Between a hand plate and the sliding rail clamp below it, a short post lets the therapist tilt the finger outrigger 30° each way. Datum: the pivot axis where it crosses the tooth plane; x toward the fingers.

- Plate's lug, ahead of the plane: 24 face teeth, 21.4 mm outside, 10 inside, 1.8 high at the rim. An M4 × 20 screw comes through it along the axis.
- Clamp: its top is 20.6 mm below the datum and falls 6° toward the fingers. Two M4 × 16 countersunk screws come up square to it at y = ±6, 9.7 mm behind the plane. A 14 mm wide rib on the clamp stands against the post's front, 1 mm behind the plane.
- A strap crosses 23 mm above the axis.

A 70 N lean acts up to 140 mm ahead. One cord can twist the joint with 1.5 N m. Quantity: 100 a year.

The lean gives 70 × 0.14 = 9.8 N m, which bends the post fore and aft. It is PLA, printed solid on its back with the teeth upward, so the layers run along its height and carry the bending.

The body is 13 mm thick, with a round head of 11 mm radius under the strap and a foot 26 mm wide. The sole is cut at 6° to sit flat on the clamp.

Teeth match the lug's ring, half a pitch round, and lock every 15°. Twist therefore does not rely on friction between faces that creep.

The pivot nut sits 7.8 mm deep in the back on a 12 mm washer. The two foot screws end in lock nuts that slide in from the back, each on a washer with 4 mm of solid sole below. The thin webs beside these washers are the weak spot. The lean's lever is 145 mm there, so 10.2 N m bends a section modulus of about 240 mm³: an estimated 42 MPa if the rib takes no share, against the 45 that PLA bears. That leaves little to spare; a load test must confirm it.

The part in FreeCAD (millimetres):

```python
"""Post. The pivot axis is the x axis and the tooth plane is x = 99, so the brief's datum lies at (99, 0, 0)."""

import FreeCAD as App
import Part
from FreeCAD import Vector
from math import asin, atan2, cos, hypot, radians, sin, sqrt, tan

CLEAR = 4.5
LOCK_NUT_H = 5
NUT_POCKET = 7.3
WASHER_D, WASHER_T, WIDE_WASHER_D, WIDE_WASHER_T = 9, 0.8, 12, 1
PLAY = 0.3
TEETH, TOOTH_H, TOOTH_IN, TOOTH_ROOT, CREST = 24, 2.2, 5, 1, 0.3
TOOTH_STEP = 360 / TEETH
POST_X, POST_W, POST_T, POST_R = 99, 26, 14, 11
POST_EDGE, POST_NUT_DEPTH = 2, 7.8
POST_SCREW_Y, POST_SCREW_IN, POST_NUT_Z, POST_SCREW_DEPTH = 6, 4.8, 4, 11.5
RAIL_DIP, RAIL_TIP = 6, (205, 0, -53.5)
BAR_T = 7
RAIL_T = 8
BAR_GAP = 0.6  # between the rail and the bar that hangs under it
RAIL_Z = BAR_T + BAR_GAP
RAIL_TOP = RAIL_Z + RAIL_T
FOOT_T = 6


def placed(shape, placement):
    return shape.transformed(placement.toMatrix())


def polygon(points):
    return Part.Face(Part.makePolygon(points + points[:1]))


def runs(wheels):
    """The straight runs of a band round wheels (u, v, r), r > 0 where it turns left: start, end, heading."""
    out = []
    for (u0, v0, r0), (u1, v1, r1) in zip(wheels, wheels[1:]):
        heading = atan2(v1 - v0, u1 - u0) - asin((r1 - r0) / hypot(u1 - u0, v1 - v0))
        s, c = sin(heading), cos(heading)
        out.append(((u0 + r0 * s, v0 - r0 * c), (u1 + r1 * s, v1 - r1 * c), heading))
    return out


def hexagon(across, height):
    """A nut or its pocket, standing on z = 0 with its corners along x."""
    corner = across / sqrt(3)
    points = [Vector(corner * cos(radians(60 * i)), corner * sin(radians(60 * i)), 0) for i in range(6)]
    return polygon(points).extrude(Vector(0, 0, height))


def washer_slot(reach, thick=WIDE_WASHER_T, diameter=WIDE_WASHER_D):
    """The room of a washer that bears on z = 0 from below, and slides in from +x."""
    r = (diameter + PLAY) / 2
    outline = Part.Wire([
        Part.LineSegment(Vector(0, -r, 0), Vector(reach, -r, 0)).toShape(),
        Part.Arc(Vector(reach, -r, 0), Vector(reach + r, 0, 0), Vector(reach, r, 0)).toShape(),
        Part.LineSegment(Vector(reach, r, 0), Vector(0, r, 0)).toShape(),
        Part.Arc(Vector(0, r, 0), Vector(-r, 0, 0), Vector(0, -r, 0)).toShape(),
    ])
    return Part.Face(outline).extrude(Vector(0, 0, -thick - PLAY))


def backed_pocket(across, depth, reach):
    """A hexagon pocket from z = 0 up. Its floor is a wide washer, which slides in through a slot from +x."""
    slot = washer_slot(reach).translated(Vector(0, 0, depth + WIDE_WASHER_T))
    return slot.fuse(hexagon(across, depth)).removeSplitter()


def rosette(radius):
    """A ring of face teeth, pitch plane at z = 0, one tooth on x. Their flanks meet on the axis, so two rings mesh all over."""
    rise = TOOTH_H / 2 / radius
    flank = tan(radians(TOOTH_STEP / 2)) / (rise * (1 + 1 / cos(radians(TOOTH_STEP / 2))))
    reach, deep = radius + 1, TOOTH_H + 0.6
    top = reach * rise
    length = reach - TOOTH_IN + 1
    tooth = polygon([
        Vector(reach, -flank * deep, top - deep),
        Vector(reach, flank * deep, top - deep),
        Vector(reach, flank * CREST, top - CREST),
        Vector(reach, -flank * CREST, top - CREST),
    ]).extrude(Vector(-length, 0, -rise * length))
    teeth = [tooth.rotated(Vector(0, 0, 0), Vector(0, 0, 1), i * TOOTH_STEP) for i in range(TEETH)]
    ring = teeth[0].multiFuse(teeth[1:]).removeSplitter()
    ring = ring.common(Part.makeCylinder(radius, 2 * TOOTH_H, Vector(0, 0, -TOOTH_ROOT - CREST)))
    ring = ring.cut(Part.makeCylinder(TOOTH_IN, 2 * TOOTH_H, Vector(0, 0, -TOOTH_H)))
    return ring.removeSplitter()


SOLE = RAIL_TOP + FOOT_T
rail = App.Placement(Vector(*RAIL_TIP), App.Rotation(Vector(0, 1, 0), RAIL_DIP))
POST_SCREW_X = rail.inverse().multVec(Vector(POST_X - POST_T + POST_SCREW_IN, 0, -15)).x

back = POST_X - POST_T
(_, side, _), = runs([(POST_W / 2, -POST_R, 0), (0, 0, POST_R)])
half = [(POST_W / 2, -3 * POST_R), (POST_W / 2, -POST_R), side]
points = [Vector(back, -y, z) for y, z in half[::-1]] + [Vector(back, y, z) for y, z in half]
arc = Part.Arc(points[-1], Vector(back, 0, POST_R), points[0]).toShape()
outline = Part.Wire(Part.makePolygon(points).Edges + [arc])
post = Part.Face(outline).extrude(Vector(POST_T - TOOTH_ROOT, 0, 0))
post = post.makeChamfer(POST_EDGE, [e for e in post.Edges if abs(e.CenterOfMass.x - back) < 0.01])

# only what stands above the sole stays
above = Part.makeBox(80, 80, 80, Vector(POST_SCREW_X - 40, -40, SOLE))
post = post.common(placed(above, rail))

# along the pivot axis, with local x up
pivot = App.Rotation(Vector(0, 0, 1), Vector(0, -1, 0), Vector(1, 0, 0))
ring = rosette(POST_R - 0.3).rotated(Vector(0, 0, 0), Vector(0, 0, 1), TOOTH_STEP / 2)
post = post.fuse(placed(ring, App.Placement(Vector(POST_X, 0, 0), pivot))).removeSplitter()
pocket = backed_pocket(NUT_POCKET, POST_NUT_DEPTH, POST_R)
post = post.cut(placed(pocket, App.Placement(Vector(back, 0, 0), pivot)))
post = post.cut(Part.makeCylinder(CLEAR / 2, POST_T + 1, Vector(back, 0, 0), Vector(1, 0, 0)))

# two screws from the slide clamp, into lock nuts that slide in from the back, each on its washer
flat, corner = NUT_POCKET / 2, NUT_POCKET / sqrt(3)
nut = polygon([
    Vector(-POST_T, -flat, 0),
    Vector(corner / 2, -flat, 0),
    Vector(corner, corner / 2 - flat, 0),
    Vector(corner, flat - corner / 2, 0),
    Vector(corner / 2, flat, 0),
    Vector(-POST_T, flat, 0),
]).extrude(Vector(0, 0, WASHER_T + LOCK_NUT_H + PLAY))
washer = washer_slot(POST_T, WASHER_T, WASHER_D).rotated(Vector(0, 0, 0), Vector(0, 1, 0), 180)
for y in (-POST_SCREW_Y, POST_SCREW_Y):
    screw = Part.makeCylinder(CLEAR / 2, POST_SCREW_DEPTH, Vector(POST_SCREW_X, y, SOLE))
    seat = Vector(POST_SCREW_X, y, SOLE + POST_NUT_Z)
    post = post.cut(placed(screw, rail))
    post = post.cut(placed(nut.translated(seat), rail))
    post = post.cut(placed(washer.translated(seat), rail))

result = post.removeSplitter()
Part.show(result)
```
